The lid of a small guided cart's body also carries its load rack. It covers a body of 420 x 510 mm with 20 mm corners and rests on a 22 mm wide steel rim, which has M5 threads at (±100, ±244) and (±199, ±140) from the centre. The rack's 20 mm tubes stand on it, 364 x 434 mm over their outsides, held by M6 screws from above at (±100, ±207) and (±172, ±140). With its load the rack weighs 69 kg, centred up to 100 mm to one side. An M8 cable socket goes at (152, −168). People lift the cart, so mass counts; they also wipe the lid, and its edge and fixings must not catch a hand or cloth. Quantity: 300 a year.

A flat plate does the job, because the rack stands close to the rim: from the tubes' middles to the rim is only 16 mm at the sides and 26 mm at the ends. With 74% of 680 N on one end, the bending is 500 × 26 / (324 × 4² / 6) = 15 MPa in a 4 mm plate; the sides see less. Aluminium 5052 therefore suffices, at 2.3 kg; steel of that thickness would weigh 6.7 kg.

It is laser cut, with 8.7 mm holes for pressed-in M6 nuts, since the rack's screws come from above and the underside is closed off. The eight M5 fixing screws are countersunk to 11.2 mm, so their heads lie flush. The sinks take 2.7 mm of the thickness and leave 1.3 mm of straight hole. The socket's hole is 8.4 mm. The top outer edge has a 0.3 mm chamfer for hands and cloths, and the plate is painted.

CAD program (build123d, mm):

```python
"""Deck."""

from build123d import *

WIDTH, LENGTH, CORNER = 420, 510, 20
DECK_T = 4
EDGE = 0.3
DECK_SCREWS = [(sx * x, sy * y) for x, y in ((100, 244), (199, 140)) for sx in (-1, 1) for sy in (-1, 1)]
DECK_HOLE, DECK_SINK = 5.8, 11.2  # for ISO 10642 M5
CLINCH = {4: (5.4, 7.9, 2), 5: (6.4, 8.7, 2), 6: (8.7, 11, 4)}  # self-clinching nuts: hole, body, height
PANEL_PLAY = 0.4
RACK_W = 364
RACK_L = 434
TUBE = 20
POST_X, POST_Y = (RACK_W - TUBE) / 2, (RACK_L - TUBE) / 2
CROSS_HOLES = 200
SIDE_HOLES = 280
RACK_SCREWS = [(sx * x, sy * y) for x, y in ((CROSS_HOLES / 2, POST_Y), (POST_X, SIDE_HOLES / 2)) for sx in (-1, 1) for sy in (-1, 1)]
RACK_SOCKET_AT = (152, -168)
RACK_SOCKET_D = 8

with BuildPart() as deck:
    with BuildSketch():
        RectangleRounded(WIDTH, LENGTH, CORNER)
        with Locations(*RACK_SCREWS):
            Circle(CLINCH[6][0] / 2, mode=Mode.SUBTRACT)
        with Locations(RACK_SOCKET_AT):
            Circle((RACK_SOCKET_D + PANEL_PLAY) / 2, mode=Mode.SUBTRACT)
    extrude(amount=DECK_T)
    chamfer(deck.faces().sort_by(Axis.Z)[-1].outer_wire().edges(), EDGE)
    with Locations(*[(x, y, DECK_T) for x, y in DECK_SCREWS]):
        CounterSinkHole(DECK_HOLE / 2, DECK_SINK / 2, counter_sink_angle=90)

result = deck.part
```
